We need 3,600 small swinging buckets a year, each holding one recovery tube in a centrifuge.

Take the swing axis as datum; it lies 32.5 from the rotor's centre. The rotor offers two slots, 3.1 wide and open at the top, in cheeks 12.6 apart; the slots end 10.5 either side of the middle. Towards the rotor's centre there is a ledge: its face is 6 from the axis and its top 6 below it. The bucket should use this ledge to stop both when it hangs and when it has swung out 90°. The bowl's wall is 57 from the rotor's centre.

The tube seats in an 8.3 mm bore with a tapered end, and the user must be able to pinch it to pull it out. At 4,000 rpm a loaded bucket of 4 g pulls with 28 N. It meets alcohol and UV.

With 3,600 a year, an injection mould pays. The bucket is glass-filled nylon, PA6-GF30, and its shape follows from a mould that opens along the tube.

The mould parts at the swing axis. The body is 12 across there and tapers both ways, and the two 3 mm trunnions are split along their middle. They are 18 over their ends. Each carries 14 N about 1.65 mm from the body, a bending stress of about 9 N/mm².

The bore tapers from 8.4 to 8.1, then narrows in a cone to a closed end. The bucket reaches 20 below the axis, so swung out it clears the bowl by just over 4.

Above the axis, two sides are cut away to bare the tube for finger and thumb. The two tongues that remain reach 8 above the axis. The inner one lies down on the ledge's top at 90°, while the round body meets the ledge's face when hanging.

CAD program (build123d, mm):

```python
"""Tube bucket. The swing axis is Y, through the origin. Two tongues reach 8 above it, and the tube is pinched between them; the inner one stops the swing at 90 degrees."""

from build123d import *

CUT = Mode.SUBTRACT
RIGHT = (1, 0, 0)
REAR = (0, 1, 0)
UP = (0, 0, 1)
SIDES = (-1, 1)


def discs(d, at=((0, 0),)):
    with BuildSketch() as s, Locations(*at):
        Circle(d / 2)
    return s.sketch


def outline(*corners):
    """A polygon; a corner's third number is its radius."""
    with BuildSketch() as s:
        Polygon(*[c[:2] for c in corners], align=None)
        for u, v, r in (c for c in corners if len(c) > 2):
            fillet(s.vertices().sort_by_distance((u, v, 0))[0], r)
    return s.sketch


def prism(sketch, axis, start, end, mode=Mode.ADD):
    """Extrudes a sketch, drawn in (y, z), (x, z) or (x, y), along X, Y or Z."""
    plane, way = {"X": (Plane.YZ, RIGHT), "Y": (Plane.XZ, REAR), "Z": (Plane.XY, UP)}[axis]
    return extrude(Pos(Vector(way) * min(start, end)) * (plane * sketch), abs(end - start), dir=way, mode=mode)


def turned(*points, mode=Mode.ADD):
    """Revolves a profile of (diameter, z) about Z."""
    return revolve(Plane.XZ * outline(*[(d / 2, *rest) for d, *rest in points]), Axis.Z, mode=mode)


with BuildPart() as p:
    turned((8.4, 8), (11.86, 8), (12, 0), (11.85, -8), (8, -20), (0, -20), (0, -18), (4.6, -18), (8.1, -8))
    for s in SIDES:
        prism(outline((s * 2.5, 2.5), (s * 7, 2.5), (s * 7, 9), (s * 1.8, 9)), "X", -7, 7, CUT)
        prism(discs(3), "Y", s * 5, s * 9)

result = p.part
```
